This tube carries an insulated joint out from a vacuum flange, far enough for the flange screws to go in behind it. It is part of the vacuum wall.

Take the floor of the flange's seat as datum. The seat is 19.2 mm across and 4.5 mm deep, in 304 stainless steel. At 30.2 mm the tube meets the neck of a Kovar sleeve, 15.85 mm outside and 14.85 mm inside; that joint must be vacuum tight. A 12.7 mm conductor at 2.5 kV runs down the centre and needs at least 1 mm all round. Six screw heads, 7 mm across, sit on a 27 mm circle just outside the flange.

The far end passes on 100 N sideways, acting either 71.6 mm outward from the datum or 34.8 mm inward of it, on the vacuum side. The chamber is baked at 450 °C. Quantity: 400 a year.

Stock 304 tube of 19.05 mm drops into the seat and clears the screw heads by 27/2 − 3.5 − 9.53 = 0.47 mm. I bore it to 16 mm, which gives the live conductor 1.65 mm and leaves a 1.5 mm wall.

The far end is the real problem. Stainless steel outgrows Kovar by about 12e-6 × 430 = 0.52% in the bake, and a thick end would force all of that on the sleeve. So the tube ends in a lip 1.2 mm long with the neck's own section, 15.85 by 14.85 mm. Both sides of the weld then melt alike, right through, and both give a little.

The smaller bore runs 2 mm back behind the lip, so there is solid metal at its root. The conductor keeps 1.07 mm there. The side load bends the lip's root most when it acts on the vacuum side, with 100 × (34.8 + 29) / 90 = 71 MPa, which is low for 304. A lathe does it all on a cut length.

The model, in CadQuery:

```python
"""Extension tube."""

import cadquery as cq

EDGE = 0.2
PORT_BORE = 16
TUBE_D, TUBE_L, NECK_D, TUBE_LIP = 19.05, 29, 15.85, 1.2
NECK_BORE, TUBE_LEDGE = 14.85, 2

tube = (
    cq.Workplane("XY")
    .circle(TUBE_D / 2)
    .extrude(TUBE_L)
    .edges("%CIRCLE")
    .chamfer(EDGE)
    .faces(">Z")
    .workplane()
    .circle(NECK_D / 2)
    .extrude(TUBE_LIP)
    .faces(">Z")
    .workplane()
    .hole(NECK_BORE)
    .faces("<Z")
    .workplane()
    .hole(PORT_BORE, TUBE_L - TUBE_LEDGE)
)

result = tube
```
